- Keeps the tip of a pH electrode wet in potassium chloride solution between uses.
- It screws into a collar on the electrode's shaft: GL18 thread, 18.2 mm across inside, 3 mm pitch, 7 mm deep. The bottle's rim seals on a flat liner at the top of that thread, which covers from 12.4 to 18.4 mm across.
- The shaft is 12 mm across and its tip reaches 43 mm below the liner. The tip holds a glass bulb and must not touch the bottom.
- At least 5 ml of solution round the immersed shaft.
- While the electrode is in use, the open bottle stands on the bench by itself.
- Yearly need: 8,000.

Its depth follows from the tip. At 50 mm high with a 1.5 mm wall, the floor lies 48.5 mm below the rim, so the tip hangs 5.5 mm clear.

The body is 22 mm across. Inside, it holds about 12 ml to the brim; the shaft displaces 4.9 ml, which leaves about 7 ml of solution. The floor is flat with a 3 mm rounded edge, so the bottle stands alone.

The neck is 17.8 mm across and 10 mm high, more than the collar's 7 mm of thread, so the rim meets the liner before the shoulder meets the collar. Its bore of 14.8 mm passes the shaft with 1.4 mm all round. The rim is a flat ring 1.5 mm wide, inside the liner's face.

A hollow body wider than its neck can't come off a plain core, so it is extrusion blown. LDPE resists the salt solution. The two mould halves also form the thread.

CAD program (FreeCAD, mm):

```python
"""Storage bottle."""

import FreeCAD as App
import Part
from FreeCAD import Vector

COLLAR_D = 22
NECK_THREAD = 17.8
BOTTLE_H = 50
BOTTLE_NECK = 10
BOTTLE_WALL = 1.5


def bottle_body(inset, top):
    neck, wall, shoulder = NECK_THREAD / 2 - inset, COLLAR_D / 2 - inset, BOTTLE_H - BOTTLE_NECK - inset / 3
    body = Part.makeCylinder(wall, shoulder - 3 - inset, Vector(0, 0, inset))
    bottom = [e for e in body.Edges if abs(e.CenterOfMass.z - inset) < 1e-3]
    body = body.makeFillet(3 - inset, bottom)
    cone = Part.makeCone(wall, neck, 3, Vector(0, 0, shoulder - 3))
    mouth = Part.makeCylinder(neck, top - shoulder, Vector(0, 0, shoulder))
    return body.multiFuse([cone, mouth]).removeSplitter()


bottle = bottle_body(0, BOTTLE_H)
bottle = bottle.cut(bottle_body(BOTTLE_WALL, BOTTLE_H))

result = bottle.removeSplitter()
Part.show(result)
```
